Each end of a tilting cradle needs a face by which it is bolted to its drive or to its bearing shaft. The cradle ends in a steel tube, 160 mm outside and 144 inside, on the tilt axis. Your part closes that tube.

It meets a disc of 250 mm diameter and 20 mm thickness with eight M10 threads on a 215 mm circle, the first at 22.5° from the horizontal. From the disc's middle a spigot of 59.99 mm stands out, 5 mm on the drive's side and 10 mm on the other. It has to centre the cradle. The M10 × 35 screws come from the tube's side. A 10 mm cable passes along the axis at one end.

The drive's peak torque is 3,060 N m. There are two ends to a cradle and 100 cradles a year.

Torque has to go from a 160 mm tube to a 215 mm bolt circle, so the part is a flat ring welded on the tube's end. Shared by eight screws, 3,060 N m make 3,060 / (8 × 0.1075) = 3.6 kN each. At a friction of 0.15 that takes 24 kN of preload a screw, well within an M10 of class 12.9.

I cut it from 20 mm S235 plate, 250 mm across like the disc it meets. Welding dishes such a plate, so 1 mm is faced off afterwards and 19 mm remain. The 35 mm screws then reach 16 mm into the disc's threads.

The middle bore is finished in the same setting, to 60.05 mm. With the 59.99 mm spigot that leaves 0.03 mm all round, so the cradle is centred by the bore and not by its screws. They pass in 11 mm holes. The bore also lets the cable through.

Between the tube and the screw heads there are about 18 mm, room for the weld and a spanner.

CAD program (CadQuery, mm):

```python
"""Cradle flange."""

import cadquery as cq

CLEAR = {2.5: 2.9, 3: 3.4, 4: 4.5, 5: 5.5, 6: 6.6, 8: 9, 10: 11, 12: 13.5, 14: 15.5}

FACING = 1
DISC_D = 250
DISC_T = 20
DISC_PCD = 215
CRADLE_FLANGE_T = DISC_T - FACING
SPIGOT = 60

result = (
    cq.Workplane("XY")
    .circle(DISC_D / 2)
    .circle((SPIGOT + 0.05) / 2)
    .extrude(CRADLE_FLANGE_T)
    .faces(">Z")
    .workplane(origin=(0, 0, CRADLE_FLANGE_T))
    .polarArray(DISC_PCD / 2, 22.5, 360, 8)
    .hole(CLEAR[10])
)
```
